- Joins a robot's wrist to its forearm and holds the first wrist gears in oil.
- Datum: forearm's front face, on the forearm's axis; x forward, z up, mm.
- Forearm: 236 outside, bore 198. Twenty M10 screws on a 216 circle, at 16, 28.5, 41, 53.5 and 66° above and below the y axis on each side, pass through into it.
- Gear ring at x 75: spigot 150 × 4; two M10 at y ±108 hold it here, and liquid flange sealant closes the joint.
- Pinions at z ±84: bearings 47 × 20.6 from x 22, seals 35 × 7 from x 1, teeth 43.5 across, from x 49 (lower) and x 83 (upper).
- Wheel on the axis: 130.5 across, x 50 to 68.
- Motor behind, on the axis, face at x −5: pilot 110, four M8 on 130, at 45° to y and z. Its 15 mm shaft has a bearing 32 × 9 from x 13 and a seal 35 × 7 from x 0.
- Load: 3,500 Nm twist at peak, 2,200 Nm bending at rest.
- IP65; 1,000 a year.

This is a short, thick disc full of bores, far out on the arm, so I make it in A356. The raw casting is a plain round body that needs no loose cores; everything exact is machined from its two ends, but for the two oil ports, which are drilled and tapped from the side.

The twist passes by friction: 20 screws × 40 kN × 0.12 × 0.108 m = 10,400 Nm, three times the peak. The spigot, 5 mm long with 0.12 mm of play in the forearm, only centres.

Each pinion bearing stands against a shoulder between a 47 mm seat and a 30 mm passage, and a circlip holds it. In front of each bearing a 50 mm pocket leaves 9 mm of wall to the outside; the lower one makes room for its pinion's teeth. The cavity's floor stays 3 mm behind the wheel.

The seals sit in the rear face, so that the oil stays in front of them. Bare metal faces don't assure IP65 at the joint to the forearm, and an O-ring has no room there: the pinion seals' seats reach 2.5 mm past the edge of the forearm's bore, and the screw holes begin 1 mm further out. So this face gets liquid flange sealant too, all the way round, before the wrist is screwed on; the bead runs inside the screw holes and outside the two seats. If its film halved the friction, the screws would still hold 5,200 Nm, 1.5 times the peak. Two M10 ports, at top and bottom, open into the pinion pockets for filling and draining.

CAD program (build123d, mm):

```python
"""Wrist rear housing.

X runs forward on the forearm's axis, and Z up. The forearm's front face lies at x = 760 here, so take 760 off for the brief's x.
The A6 motor is the one behind the housing.
"""

import math
from types import SimpleNamespace as Sizes
from typing import NamedTuple
from build123d import *

WAYS = {"+X": (1, 0, 0), "-X": (-1, 0, 0), "+Y": (0, 1, 0), "-Y": (0, -1, 0), "+Z": (0, 0, 1), "-Z": (0, 0, -1)}
PITCH = {3: 0.5, 4: 0.7, 5: 0.8, 6: 1, 8: 1.25, 10: 1.5, 12: 1.75, 16: 2}
CLEARANCE = {3: 3.4, 4: 4.5, 5: 5.5, 6: 6.6, 8: 9, 10: 11, 12: 13.5, 16: 17.5}
LIGHT_STOCK = 3  # left on the casting for machining
LEAD_IN = 0.5  # chamfer on seats, spigots and shaft ends
DRILL_POINT, JIG_DRILL_POINT = 140, 118
SLIP = -0.04
PUSH = 0.01  # play of a push fit: a bearing's standing ring, a ground pin or shank
CENTRED = -0.02


class Screws(NamedTuple):
    """A pattern of socket cap screws, class 12.9, set with thread locker; grip is what they clamp."""
    size: int
    length: float
    grip: float
    spots: tuple


class Holes(NamedTuple):
    """Holes that go down from a plane. kind: drilled, jig-drilled, reamed, bored, tapped, tapped through, or sunk (flat-bottomed)."""
    name: str
    plane: Plane
    d: float
    depth: float
    spots: tuple = ((0, 0),)
    kind: str = "drilled"
    pitch: float = 0


class Recess(NamedTuple):
    """A round cut that stands on a plane. cored: the hole that is there before; island: a spigot that stays; mouth: height of a seat's or spigot's lead-in."""
    name: str
    plane: Plane
    d: float
    height: float
    cored: float = 0
    island: float = 0
    mouth: float = 0


class Flat(NamedTuple):
    """An open face, milled down to a plane."""
    name: str
    plane: Plane
    length: float
    width: float
    height: float


class Groove(NamedTuple):
    """A groove of diameter d, cut from the side into a bore or a mantle; it stands on its plane."""
    name: str
    plane: Plane
    bore: float
    d: float
    width: float


class Cone(NamedTuple):
    """A long lead-in under a plane, which closes a seal on its way into a bore of diameter d; the angle is to the axis."""
    name: str
    plane: Plane
    d: float
    depth: float
    angle: float


class Key(NamedTuple):
    """DIN 6885 A; depth is that of its seat in the shaft."""
    width: float
    height: float
    length: float
    depth: float


def on(way, x=0, y=0, z=0):
    """The plane at a point that looks one of the six ways."""
    return Plane((x, y, z), WAYS["+Z" if way[1] == "X" else "+X"], WAYS[way])


def polar(radius, angle):
    return radius * math.cos(math.radians(angle)), radius * math.sin(math.radians(angle))


def circle_of(d, count):
    return tuple(polar(d / 2, (k + 0.5) * 360 / count) for k in range(count))


def both_sides(*spots):
    return tuple((x, side * y) for x, y in spots for side in (1, -1))


def radial(plane, radius, angle):
    """The plane on a round body's mantle, looking outward."""
    return Plane(plane.location * Rot(0, 0, angle) * Pos(radius, 0, 0) * Rot(0, 90, 0))


def clearance(name, plane, screws, depth=None):
    return Holes(name, plane, CLEARANCE[screws.size], (depth or screws.grip) + 1, screws.spots)


def tapped(name, plane, screws, through=0):
    pitch = PITCH[screws.size]
    depth = through or math.ceil(screws.length - screws.grip + 1.5 * pitch)
    return Holes(name, plane, screws.size, depth, screws.spots, "tapped through" if through else "tapped", pitch)


def mouth_of(cone):
    return cone.d + 2 * cone.depth * math.tan(math.radians(cone.angle))


def pilot(d):
    """The bore for a bought unit's spigot, with room for the scatter of both."""
    return d + (0.16 if d > 220 else 0.1)


def oil_port(plane, size, depth):
    """For a DIN 906 plug."""
    return Holes("oil port", plane.offset(2), size, depth + 2, kind="tapped through", pitch=PLUG_PITCH[size])


LARGE_MOTOR = Sizes(flange=192, corner_d=244, plate=16, pilot=180, fit=CENTRED, spigot=4, body=168, notch=64, length=240, cap=22, stator_d=148, rotor_d=94,
                    shaft=40, bearing=(40, 68, 15), bore=24, bore_depth=40, key=Key(8, 7, 25, 4), screws=Screws(12, 35, 16, circle_of(215, 4)))
SMALL_MOTOR = Sizes(flange=126, corner_d=156, plate=12, pilot=110, fit=SLIP, spigot=3.5, body=120, notch=38, length=226, cap=18, stator_d=96, rotor_d=58,
                    shaft=25, bearing=(25, 47, 12), bore_depth=30, screws=Screws(8, 30, 12, circle_of(130, 4)))
LARGE_MOTOR.sockets, SMALL_MOTOR.sockets = ((24, -24), (74, 24)), ((28, -19), (66, 19))  # power, resolver: from the rear end, across
WRIST_SCREWS = Screws(10, 180, 152, both_sides(*(polar(108, 90 + side * (16 + 12.5 * k)) for side in (1, -1) for k in range(5))))
WRIST_UNIT_SCREWS = Screws(10, 100, 77, both_sides((0, 108)))  # keep the wrist together while it is off the arm
PLUG_PITCH = {10: 1, 18: 1.5}
FOREARM_FRONT = 760
WRIST_D = 236
WRIST_SPUR = Sizes(module=1.5, pinion=27, wheel=85, width=18)
SHAFT_Z = WRIST_SPUR.module * (WRIST_SPUR.pinion + WRIST_SPUR.wheel) / 2  # the pinions lie this far above and below the axis
WRIST_SEAM, GEAR_WALL_X = 835, 807
A6_MOTOR_SEAT = on("-X", FOREARM_FRONT - 5)
PINION_BEARING_X = 782
PINION_BEARING = (20, 47, 20.6)  # 3204, double row
HOUSING_PLUGS = [radial(on("+X", 820), WRIST_D / 2, angle) for angle in (0, 180)]
CROSS_BEARING = (15, 32, 9)  # 6002
A6_BEARING_X = 773
# The faces on the gear ring and on the forearm take liquid flange sealant; the film is left out
REAR_HOUSING_CUTS = [
    Recess("face on the gear ring", on("+X", WRIST_SEAM), 250, LIGHT_STOCK, cored=140),
    Recess("pilot of the gear ring", on("+X", WRIST_SEAM - 5), 150, 5, cored=140, mouth=5),
    *[cut for z in (SHAFT_Z, -SHAFT_Z) for cut in (
        Recess("room for a pinion", on("+X", GEAR_WALL_X, 0, z), 50, WRIST_SEAM - GEAR_WALL_X),
        Holes("way for a pinion shaft", on("+X", GEAR_WALL_X, 0, z), 30, 56, kind="sunk"),
        Recess("seat of a pinion's bearing", on("+X", PINION_BEARING_X, 0, z), 47, 25, cored=30, mouth=25),
        Groove("circlip groove", on("+X", PINION_BEARING_X + PINION_BEARING[2], 0, z), 47, 49.5, 1.85))],
    clearance("wrist screws", on("+X", WRIST_SEAM), WRIST_SCREWS, 78),
    tapped("unit screws", on("+X", WRIST_SEAM), WRIST_UNIT_SCREWS),
    Recess("face for the A6 motor", A6_MOTOR_SEAT, 210, LIGHT_STOCK),
    Recess("spigot in the forearm", on("-X", FOREARM_FRONT), 250, 8, island=198 + 3 * SLIP, mouth=5),
    Holes("way for the A6 shaft", A6_MOTOR_SEAT, 28, 35, kind="sunk"),
    Recess("pilot of the A6 motor", A6_MOTOR_SEAT.offset(-4), pilot(SMALL_MOTOR.pilot), 4, cored=28, mouth=4),
    Recess("seat of the A6 shaft's seal", A6_MOTOR_SEAT.offset(-12), 35, 8, cored=28, mouth=8),
    Recess("seat of the A6 shaft's bearing", on("-X", A6_BEARING_X + CROSS_BEARING[2]), CROSS_BEARING[1] + PUSH, 15, cored=28, mouth=15),
    Groove("circlip groove", on("-X", A6_BEARING_X), CROSS_BEARING[1] + PUSH, 33.7, 1.3),
    *[cut for z in (SHAFT_Z, -SHAFT_Z) for cut in (
        Recess("notch in the spigot", on("-X", FOREARM_FRONT, 0, z), 40, 5, cored=30),
        Recess("seat of a pinion's seal", on("-X", FOREARM_FRONT + 8, 0, z), 35, 8, cored=30, mouth=8))],
    tapped("A6 motor screws", A6_MOTOR_SEAT, SMALL_MOTOR.screws),
    *[oil_port(plane, 10, 10) for plane in HOUSING_PLUGS],
]


def outline(corners):
    """A sketch through corners (x, y) or (x, y, fillet radius)."""
    area = sum(a[0] * b[1] - b[0] * a[1] for a, b in zip(corners, [*corners[1:], corners[0]]))
    with BuildSketch() as sketch:
        Polygon(*[c[:2] for c in (corners if area > 0 else corners[::-1])], align=None)
        for x, y, radius in (c for c in corners if len(c) == 3):
            fillet(sketch.vertices().sort_by_distance((x, y, 0))[0], radius)
    return sketch.sketch


def rectangle(length, width, radius, x=0, y=0):
    return [(x + a * length / 2, y + b * width / 2, radius) for a, b in ((-1, -1), (1, -1), (1, 1), (-1, 1))]


def prism(corners, plane, height, taper=0):
    """An outline on a plane, extruded."""
    with BuildPart() as part:
        extrude(plane * outline(corners), amount=abs(height), dir=plane.z_dir * math.copysign(1, height), taper=taper)
    return part.part


def turned(corners, plane=Plane.XY):
    """An outline of (radius, height), revolved about a plane's normal."""
    with BuildPart() as part:
        revolve(plane.location * Rot(0, 0, 37) * Plane.XZ.location * outline(corners), axis=Axis(plane.origin, plane.z_dir))
    return part.part


def drum(d, low, high, plane=Plane.XY, bore=0):
    return turned([(bore / 2, low), (d / 2, low), (d / 2, high), (bore / 2, high)], plane)


def drilling(holes):
    """Diameter and full depth of the drill that goes first."""
    if holes.kind.startswith("tapped"):
        return round(holes.d - holes.pitch, 2), holes.depth + 3 * holes.pitch
    return (holes.d - 0.3, holes.depth + 2) if holes.kind == "reamed" else (holes.d, holes.depth)


def point_of(d, angle=DRILL_POINT):
    return d / 2 / math.tan(math.radians(angle / 2))


def removed_by(cut):
    """The solids that a machined feature takes away."""
    if isinstance(cut, Flat):
        return [prism(rectangle(cut.length, cut.width, 1), cut.plane, cut.height + 1)]
    if isinstance(cut, Groove):
        return [drum(cut.d, 0, cut.width, cut.plane) if cut.d > cut.bore else drum(cut.bore + 10, 0, cut.width, cut.plane, cut.d)]
    r = cut.d / 2
    if isinstance(cut, Cone):
        return [turned([(0, -cut.depth), (r, -cut.depth), (mouth_of(cut) / 2, 0), (0, 0)], cut.plane)]
    if isinstance(cut, Recess):
        if cut.island:
            core = cut.island / 2
            wall = [(core, 0), (r, 0), (r, cut.height + 1), (core - LEAD_IN, cut.height + 1), (core - LEAD_IN, cut.mouth), (core, cut.mouth - LEAD_IN)]
        elif cut.mouth:
            wall = [(0, 0), (r, 0), (r, cut.mouth - LEAD_IN), (r + 2 * LEAD_IN, cut.mouth + LEAD_IN), (0, cut.mouth + LEAD_IN)]
        else:
            wall = [(0, 0), (r, 0), (r, cut.height + 0.5), (0, cut.height + 0.5)]
        return [turned(wall, cut.plane)]
    d, depth = drilling(cut)
    wall = [(0, 0.5), (r, 0.5), (r, -cut.depth)]
    if cut.kind == "tapped through":
        wall[-1] = (r, -cut.depth - 2 * cut.pitch)
    if d < cut.d:
        wall += [(d / 2, wall[-1][1]), (d / 2, -depth)]
    angle = {"sunk": 180, "bored": 180, "jig-drilled": JIG_DRILL_POINT}.get(cut.kind, DRILL_POINT)
    hole = turned([*wall, (0, -depth - point_of(d, angle))])
    return [cut.plane.location * Pos(x, y) * hole for x, y in cut.spots]


def machine(*cuts):
    """Cuts machined features into the part that is being built."""
    if cuts:
        add([solid for cut in cuts for solid in removed_by(cut)], mode=Mode.SUBTRACT)


def rear_housing_casting():
    rear, front, r = FOREARM_FRONT - LIGHT_STOCK, WRIST_SEAM + LIGHT_STOCK, WRIST_D / 2
    return turned([(0, rear - 5), (101, rear - 5), (102, rear), (r - 0.8, rear), (r + 0.8, front), (72, front), (71, GEAR_WALL_X, 3),
                   (54, GEAR_WALL_X, 3), (50, 776, 6), (27, 776, 4), (26, 788, 2), (0, 788)], on("+X"))


with BuildPart() as part:
    add(rear_housing_casting())
    machine(*REAR_HOUSING_CUTS)

result = part.part
```
